Each spinning wing of a duck decoy is a thin printed sheet that needs a stiff root, and that root must plug onto the drive by hand, without tools. Two per decoy, 4,000 a year.

Datum: the floor of the drive socket's pocket, on the shaft axis.

- Pocket: 14.2 × 8.2 mm, corner radius 2.1 mm, 4.8 mm deep. The socket outside is 19 mm across.
- A 5 × 3 mm disc magnet lies flush in the pocket's floor, on the axis. You get a second one to match it.
- Blade: rigid PVC, 1.5 mm thick, cemented in, its mid-plane on the axis and parallel to the pocket's long side. Its tang is 14 mm wide and starts 6 mm above the floor. The sheet spreads out past both edges of the tang: right from its start on one side, and from 11 mm above the floor on the other.

The shaft turns at 600 rpm and can stall at 0.05 N·m. The part is black, stands in full sun and rain, and gets dropped in boats.

Black plastic in full sun calls for ASA, which keeps its toughness outdoors and takes cement. At 4,000 a year it is injection moulded.

The section is 14 × 8 mm, so it slides into the pocket with 0.1 mm a side, growing to about 0.2 mm where the draft thins it, and its flat flanks carry the torque: between the rounded corners they are 10 mm long, and 0.05 N·m over 10 mm is 5 N. The foot is solid for 6 mm, apart from a 5.2 mm seat, 3 mm deep, which sets the magnet flush against its partner.

Above the foot the part is a fork, open at both edges to let the blade out. Its slot is 1.7 mm wide at the taller edge, leaving 0.1 mm of cement on each face of the blade, between cheeks about 3 mm thick. Draft widens it to 1.95 mm at the other edge, which makes 0.23 mm of cement a face, so the cement must be a thick one that fills gaps. The slot runs up to 44 mm on one edge and slopes to 38 mm on the other, which gives nearly 1,000 mm² of bond.

The mould opens along the slot, so slot and flanks have 0.6° of draft that way. A slide forms the magnet's seat. The long corners are rounded by about 2 mm to match the pocket.

The model, in build123d:

```python
"""Wing holder. A fork that the blade is cemented into, with a magnet in its foot."""

import math
from build123d import *

LOW_DRAFT = 0.6
LOW_TAN = math.tan(math.radians(LOW_DRAFT))
MAGNET_D, MAGNET_T, GLUE_PLAY = 5, 3, 0.2
HOLDER_WIDE, HOLDER_T, HOLDER_ROUND, HOLDER_FRONT, HOLDER_REAR = 14, 8, 2, 44, 38
HOLDER_FOOT = 6
HOLDER_PARTING = HOLDER_ROUND - HOLDER_WIDE / 2
BLADE_T = 1.5
UP = (Align.CENTER, Align.CENTER, Align.MIN)

x, half, slot, drawn = HOLDER_WIDE / 2, HOLDER_T / 2, (BLADE_T + GLUE_PLAY) / 2, (HOLDER_WIDE - HOLDER_ROUND) * LOW_TAN
with BuildPart() as holder:
    with BuildSketch() as section:
        Polygon((-x, -half), (HOLDER_PARTING, -half), (x, drawn - half), (x, half - drawn), (HOLDER_PARTING, half), (-x, half), align=None)
        fillet([v for v in section.vertices() if abs(v.X) == x], HOLDER_ROUND - 0.05)
    extrude(amount=HOLDER_FRONT)
    with BuildSketch(Plane.XY.offset(HOLDER_FOOT)):
        Polygon((-x, -slot), (HOLDER_PARTING, -slot), (x, -slot - drawn), (x, slot + drawn), (HOLDER_PARTING, slot), (-x, slot), align=None)
    extrude(amount=HOLDER_FRONT, mode=Mode.SUBTRACT)
    with BuildSketch(Plane.XZ):
        Polygon((HOLDER_PARTING, HOLDER_FRONT), (x, HOLDER_REAR), (x, HOLDER_FRONT), align=None)
    extrude(amount=half, both=True, mode=Mode.SUBTRACT)
    Cylinder((MAGNET_D + GLUE_PLAY) / 2, MAGNET_T, align=UP, mode=Mode.SUBTRACT)

result = holder.part
```
